- One of two leaves that close a water outlet while its pump rests. The pump's own flow opens them.
- Datum: outlet axis, z = 0 on the outlet ring's face, outward positive.
- Ring bore: radius 28.6. Fixed cheeks of the ring fill it beyond 22.6 from the centre line, from z = −3.6 to −2. The leaf covers half of what is left.
- Behind the leaf, a fixed finger guard begins at z = −6.4.
- Hinge axis: 18.5 from the centre line, at z = −2.2. Bearings Ø2.64 in the ring's wall, entered from behind through a neck 2.2 wide.
- Shuts against a fixed rim, radius 27.4 to 29.1, at z = −3.6.
- Opens about 80°, then must stop by itself.
- The hinge's upper end leans 17° back toward the robot.
- Shut, it bears the other pump's suction, 3.7 kPa at most.
- Pool water and fine sand; no spring wanted.
- 200,000 a year.

Because the hinge leans back, the leaf's own weight swings it shut and suction then holds it. Acetal is heavier than water and turns freely in a plain bearing, so I mould leaf and pins in one.

The leaf is 3 mm thick. Suction of 3.7 kPa over about 10.5 cm² is 3.9 N; across a 55 mm span that gives roughly 1 MPa. It clears the bore by 0.45 mm, and the two leaves meet with a 0.24 mm seam.

The 2.4 mm pins click through the 2.2 mm neck and reach 24.3 mm from the middle, which puts about 2.5 mm in each bearing. Sloping reliefs round the pins land on the ring at 82° and end the swing. The heel behind the hinge is bevelled to clear as it turns. The gate sits on this heel, so no stub stands in the seam. Trim the stub to 0.2 mm at most: shut, the heel lies 0.6 mm from the ring's cheek, and as it turns its corner passes the finger guard by only 0.4 mm.

The model, in FreeCAD:

```python
"""Outlet leaf. The leaf on the +Y side; half a turn gives the other."""

import FreeCAD as App
import Part
from FreeCAD import Vector

OUTLET_R, OUTLET_BORE_R, OUTLET_T = 31.3, 28.6, 3.6
LEAF_HINGE_Y = 18.5
LEAF_HINGE_Z = -2.2
LEAF_FACE = -0.6
LEAF_HEEL_Y = 22
LEAF_PIN_D = 2.4
LEAF_SHOULDER = 19.3
LEAF_PIN_END = 24.3


def prism(points, direction):
    return Part.Face(Part.makePolygon(points + points[:1])).extrude(direction)


y, shoulder = LEAF_HINGE_Y, LEAF_SHOULDER
thickness = OUTLET_T + LEAF_FACE
leaf = Part.makeCylinder(OUTLET_BORE_R - 0.45, thickness, Vector(0, 0, -OUTLET_T))
side = [(30, 0.12), (30, 7.5), (shoulder + 0.6, y), (shoulder, y), (14.5, LEAF_HEEL_Y)]
outline = side + [(-u, v) for u, v in side[::-1]]
leaf = leaf.common(prism([Vector(u, v, -OUTLET_T) for u, v in outline], Vector(0, 0, thickness)))

# bevel of the heel
bevel = [(y - 0.8, LEAF_FACE), (LEAF_HEEL_Y, LEAF_FACE - 1.7), (LEAF_HEEL_Y, LEAF_FACE)]
leaf = leaf.cut(prism([Vector(-OUTLET_R, u, v) for u, v in bevel], Vector(2 * OUTLET_R, 0, 0)))

# relief round the pins; its corner lands on the ring and ends the swing
relief = [(y - 2.75, -OUTLET_T), (y + 1, -OUTLET_T), (y + 1, LEAF_FACE), (y - 2, LEAF_FACE)]
for side in (-1, 1):
    leaf = leaf.cut(prism([Vector(side * shoulder, u, v) for u, v in relief], Vector(side * 8, 0, 0)))

pin = Part.makeCylinder(LEAF_PIN_D / 2, 2 * LEAF_PIN_END)
pin.Placement = App.Placement(Vector(-LEAF_PIN_END, y, LEAF_HINGE_Z), App.Rotation(Vector(0, 1, 0), 90))
leaf = leaf.fuse(pin).removeSplitter()

result = leaf
Part.show(result)
```
